Five cables have to pass from inside a parts feeder, straight through one of its hollow posts, into the control box behind. This part makes the passage.

- **Post:** stainless tube, 75 mm wide and 50 mm deep in the cables' direction, with 6 mm walls. It can be cut to suit, on its centreline, 1,300 mm above the floor.
- **Box:** its 1.5 mm back lies on the post's outer face and has a hole of 46 mm there.
- **Grommet:** a bought rubber plug for a bore of 41 mm closes the passage round the cables, which are 5.2 to 9.5 mm thick. Its skirt reaches over the passage's end onto the box's back, if that end stands no more than 6 mm off the post.
- **Hall:** dry. 60 machines a year, one each.

Two bare holes in the post would leave the cables to cross its hollow over four cut edges, and the grommet would have no bore to seal in. A tube through both walls solves both, once its own ends are smooth. The cables enter over the inner one, and the saw leaves both sharp, so I round their inside edges to 0.5 mm before the tube is welded in.

I saw it from stainless tube, 45 mm outside with a 2 mm wall. That gives the grommet its 41 mm bore and leaves 0.5 mm all round in the box's hole. The post keeps 15 mm beside it on each side.

The length is 60 mm. Of that, 50 mm crosses the post and 4 mm stands out on the inside, which leaves a corner for the weld. The other 6 mm goes through the box's back and ends 4.5 mm inside, where the grommet's skirt can still cover it. It is 304 like the post, so it can be welded in and left bare.

CAD program (FreeCAD, mm):

```python
"""Cable sleeve, drawn upright: z runs along the cables toward the box, from the end inside the feeder."""

import FreeCAD as App
import Part
from FreeCAD import Vector

SLEEVE_D = 45
SLEEVE_WALL = 2
SLEEVE_L = 60
SLEEVE_EDGE = 0.5  # radius inside both ends, which spares the cables

bore = SLEEVE_D - 2 * SLEEVE_WALL
outside = SLEEVE_D
width = SLEEVE_L

ring = Part.makeCylinder(outside / 2, width).cut(Part.makeCylinder(bore / 2, width))

mouths = [edge for edge in ring.Edges if isinstance(edge.Curve, Part.Circle) and edge.Curve.Radius < (bore + outside) / 4]

result = ring.makeFillet(SLEEVE_EDGE, mouths)
Part.show(result)
```
